Design the support that holds a battery down inside a robot's hull and carries the electronics above it. The pack is 100 x 190 x 75 mm and weighs 2.7 kg; it is pushed up from below through a frame whose top lies 71 mm under the pack's top and has M3 threads at x = ±18, y = ±110 mm from the pack's middle; the frame ends at y = ±115 mm. Above go a control board, with holes 80 x 54 mm apart round (0, 59), and two cards, each with two holes 92 mm apart along y, round (-36, -38) and (-1, -38). A connector hangs underneath on M3 screws at (38, 69) and (38, 79). A tumble at 10 g throws the pack upward with 265 N. The yearly need is 100.

At 100 a year a bent sheet needs no tooling, so the tray is a hat of 2 mm 5052, cut by laser. Two legs, 56 mm wide, come down past the pack's ends to feet on the frame's four threads; in a tumble each screw's share is 265 / 4 = 66 N. As the leg pulls beside the screw, the foot pries on the frame's edge, 5 mm beyond the screw, and the screw may see up to 66 x 18.7 / 5 = 247 N, which an M3 holds easily. Two cheeks, 120 mm long, fold down along the sides. They stiffen the top and guide the pack's upper edge, with 0.3 mm of play on each side.

The underside stands 3 mm above the pack, which leaves room for two soft pads that stop rattle. All bends have a 2 mm inside radius, which this alloy takes without cracking. The top has eight holes for the boards' standoffs and two for the connector. The feet are bent first, then the cheeks and the legs.

CAD program (CadQuery, mm):

```python
"""Battery tray. A hat over the battery that carries the boards; its feet stand on z = 0."""

import cadquery as cq

CLEAR = {2: 2.4, 2.5: 2.9, 3: 3.4, 4: 4.5, 5: 5.5, 6: 6.6, 8: 9}  # ISO 273, medium
CLEARANCE = 38
PAN_T = 3
FLOOR_Z = CLEARANCE + PAN_T
BATTERY = (100, 190, 75)
FOAM_GAP = 3
DOCK_AT = (38, 82)
DOCK_SCREWS = [(0, -13), (0, -3)]
FRAME_T = 4
TRAY_T, TRAY_R, TRAY_LEG, TRAY_FOOT, TRAY_CHEEK, TRAY_DROP, TRAY_PLAY = 2, 2, 56, 20, 120, 24, 0.3
TRAY_Z = FLOOR_Z + BATTERY[2] + FOAM_GAP + TRAY_T
TRAY_SCREWS = [(x, y) for x in (-18, 18) for y in (-110, 110)]
CARD_HOLES = [(-46, 0), (46, 0)]
CONTROL_Y = 59
CONTROL_HOLES = [(x, y) for x in (-40, 40) for y in (-27, 27)]
CARDS_AT = [(-36, -38), (-1, -38)]


def shifted(spots, x=0, y=0):
    return [(u + x, v + y) for u, v in spots]


def tray_posts():
    return shifted(CONTROL_HOLES, 0, CONTROL_Y) + [(x, y + along) for x, y in CARDS_AT for along, _ in CARD_HOLES]


x, y, top = BATTERY[0] / 2 + TRAY_PLAY, BATTERY[1] / 2 + TRAY_PLAY, TRAY_Z - FLOOR_Z - FRAME_T
t, r = TRAY_T, TRAY_R

legs = (
    cq.Workplane("YZ")
    .moveTo(0, top - t)
    .lineTo(y - r, top - t)
    .tangentArcPoint((y, top - t - r), relative=False)
    .lineTo(y, r + t)
    .tangentArcPoint((y + r + t, 0), relative=False)
    .lineTo(y + t + TRAY_FOOT, 0)
    .lineTo(y + t + TRAY_FOOT, t)
    .lineTo(y + t + r, t)
    .tangentArcPoint((y + t, t + r), relative=False)
    .lineTo(y + t, top - t - r)
    .tangentArcPoint((y - r, top), relative=False)
    .lineTo(0, top)
    .mirrorY()
    .extrude(TRAY_LEG / 2, both=True)
)

cheeks = (
    cq.Workplane("XZ")
    .moveTo(0, top - t)
    .lineTo(x - r, top - t)
    .tangentArcPoint((x, top - t - r), relative=False)
    .lineTo(x, top - TRAY_DROP)
    .lineTo(x + t, top - TRAY_DROP)
    .lineTo(x + t, top - t - r)
    .tangentArcPoint((x - r, top), relative=False)
    .lineTo(0, top)
    .mirrorY()
    .extrude(TRAY_CHEEK / 2, both=True)
)

plate = (
    cq.Workplane("XY")
    .workplane(offset=top - t)
    .rect(2 * (x - 2 * r), 2 * (y - 2 * r))
    .extrude(t)
    .edges("|Z")
    .fillet(r)
)

foot_holes = cq.Workplane("XY").pushPoints(TRAY_SCREWS).circle(CLEAR[3] / 2).extrude(t)
top_holes = (
    cq.Workplane("XY")
    .workplane(offset=top - t)
    .pushPoints(tray_posts() + shifted(DOCK_SCREWS, *DOCK_AT))
    .circle(CLEAR[3] / 2)
    .extrude(t)
)

result = legs.union(cheeks).union(plate).cut(foot_holes).cut(top_holes)
```
